Oil goes into the pump's crankcase through a hole on top, and this part closes it. The hole has an M36 x 1.5 thread. From the boss's flat top, 47 mm across, the first 4.15 mm is a smooth 38.5 mm seat for a 33 x 3 O-ring; the thread follows, down to 20 mm. Air in the case expands as the oil warms and must get out here. Spray falls on the outside, and hot oil mist reaches the inside. A mechanic opens it by hand or with a spanner at each oil change. Quantity: 3,000 a year.

Nothing loads this cap but its own tightening, so a moulding in glass-filled nylon (PA6-GF30) will do, and it bears hot oil. Its mould has two halves. The thread and the O-ring's neck are turned afterwards, which keeps the parting seam off the seal.

The neck is 33.8 mm across. In the 38.5 mm seat this leaves 2.35 mm for the 3 mm ring, a squeeze of 22%. The shank is 15 mm long, so about six turns of thread engage.

The head is a hexagon 50 mm across flats with rounded corners, for hand or spanner, and its rim rests on the boss. A core from below and a ring-shaped recess under the head keep the walls thin and even. A 2 mm hole vents the case. Straight up through the domed top it would let spray into the oil, and the case would draw in more as it cools. It is therefore drilled from a flat of the head after moulding, starting 2.5 mm above the rim's face and rising inward at 15°, through the rim and the wall behind the recess into the hollow core. Water that enters the rim then drops into the recess. The boss closes this below, and the hole's inner lip in the rim stands 2.3 mm above the boss, so with no other way out water would stand there and run into the oil when the cap is opened. Two notches, 4 mm wide and 2 mm deep, are therefore moulded right across the rim's face, under two opposite flats clear of the hole. They let the water out over the boss, below the hole in the inner wall, which starts about 3 mm up. Some drops, 0.3 ml at most, can stay on top of the O-ring and fall in, so the mechanic opens the cap before draining the old oil. The hole takes up 2 mm of the core's 91 mm round, so about a fiftieth of the oil that runs down the core's wall can weep out through it.

CAD program (FreeCAD, mm):

```python
"""Filler cap."""

import FreeCAD as App
import Part
from FreeCAD import Vector
from math import cos, radians, sin, tan

SKIN = 0.4
M36_FINE = (36, 1.5, 34.5)  # major diameter, pitch, tap drill
CAP_AF, CAP_HEAD, CAP_DOME, CAP_L = 50, 9, 4, 15
GROOVE_W = 4.15
NECK_D = 33.8


def outline(corners):
    """A polygon; a third number rounds that corner."""
    points = [Vector(c[0], c[1], 0) for c in corners]
    bends = []
    for i, corner in enumerate(corners):
        p = points[i]
        if len(corner) == 2:
            bends.append([p])
            continue
        r = corner[2]
        u = (points[i - 1] - p).normalize()
        v = (points[(i + 1) % len(points)] - p).normalize()
        half = u.getAngle(v) / 2
        middle = p + (u + v).normalize() * (r / sin(half) - r)
        bends.append([p + u * (r / tan(half)), middle, p + v * (r / tan(half))])
    edges = []
    for i, bend in enumerate(bends):
        edges.append(Part.LineSegment(bends[i - 1][-1], bend[0]).toShape())
        if len(bend) == 3:
            edges.append(Part.Arc(*bend).toShape())
    return Part.Wire(edges)


def turned(corners):
    """A solid of revolution about z, from corners (diameter, z)."""
    profile = outline([(d / 2, *rest) for d, *rest in corners])
    profile.rotate(Vector(0, 0, 0), Vector(1, 0, 0), 90)
    return Part.Face(profile).revolve(Vector(0, 0, 0), Vector(0, 0, 1), 360)


def drafted(d, z0, z1, angle=1):
    """A boss or core that is d across at z0 and narrows toward z1."""
    return turned([(0, z0), (d, z0), (d - 2 * abs(z1 - z0) * tan(radians(angle)), z1), (0, z1)])


def tapered(section, height, angle):
    """A prism up from z = 0 with sides leaning in; section(inset) gives its corners."""
    top = outline(section(height * tan(radians(angle))))
    top.translate(Vector(0, 0, height))
    return Part.makeLoft([outline(section(0)), top], True, True)


def hexagon(inset):
    corner_r = (CAP_AF / 2 - inset) / cos(radians(30))
    return [(corner_r * cos(radians(a)), corner_r * sin(radians(a)), 4 - inset) for a in range(0, 360, 60)]


def notch(inset):
    x, y = 8 / 2 - inset, 4 / 2 - inset
    return [(24 - x, -y), (24 + x, -y), (24 + x, y), (24 - x, y)]


def moulded_filler_cap():
    cap = tapered(hexagon, CAP_HEAD + CAP_DOME, 1.5)
    cap = cap.common(turned([(0, 0), (60, 0), (60, CAP_HEAD - 2), (42, CAP_HEAD), (40, CAP_HEAD + 2, 3), (20, CAP_HEAD + CAP_DOME, 40), (0, CAP_HEAD + CAP_DOME)]))
    cap = cap.cut(turned([(M36_FINE[0] + 1, 0), (44, 0), (43.4, CAP_HEAD - 3, 1), (M36_FINE[0] + 1.4, CAP_HEAD - 3, 1)]))
    cap = cap.fuse(drafted(M36_FINE[0] + 1, 0, -CAP_L - SKIN, 1)).removeSplitter()
    cap = cap.cut(turned([(0, -CAP_L - SKIN), (30, -CAP_L - SKIN), (29, CAP_HEAD - 0.5, 2), (0, CAP_HEAD + 1.5)]))
    for angle in (30, 210):  # notches across the rim drain the recess
        drain = tapered(notch, 2, 2)
        drain.rotate(Vector(0, 0, 0), Vector(0, 0, 1), angle)
        cap = cap.cut(drain)
    return cap


def thread_turning(thread, neck, length):
    """What the lathe takes off a plug below z = 0: the O-ring neck, the thread and the end."""
    (d, pitch, _), (neck_d, neck_l) = thread, neck
    return [(neck_d, 0), (neck_d, -neck_l), (d, -neck_l), (d, 0.8 * pitch - length), (d - 1.6 * pitch, -length)]


# vent, drilled from a flat into the core and rising inward at 15 degrees
vent = drafted(2, -2, 16, 0)
vent.rotate(Vector(0, 0, 0), Vector(1, 0, 0), 75)
vent.translate(Vector(0, CAP_AF / 2, 2.5))

result = moulded_filler_cap().cut(
    turned([(42, 0), *thread_turning(M36_FINE, (NECK_D, GROOVE_W), CAP_L), (0, -CAP_L), (0, -20), (42, -20)])
).cut(vent).removeSplitter()
Part.show(result)
```
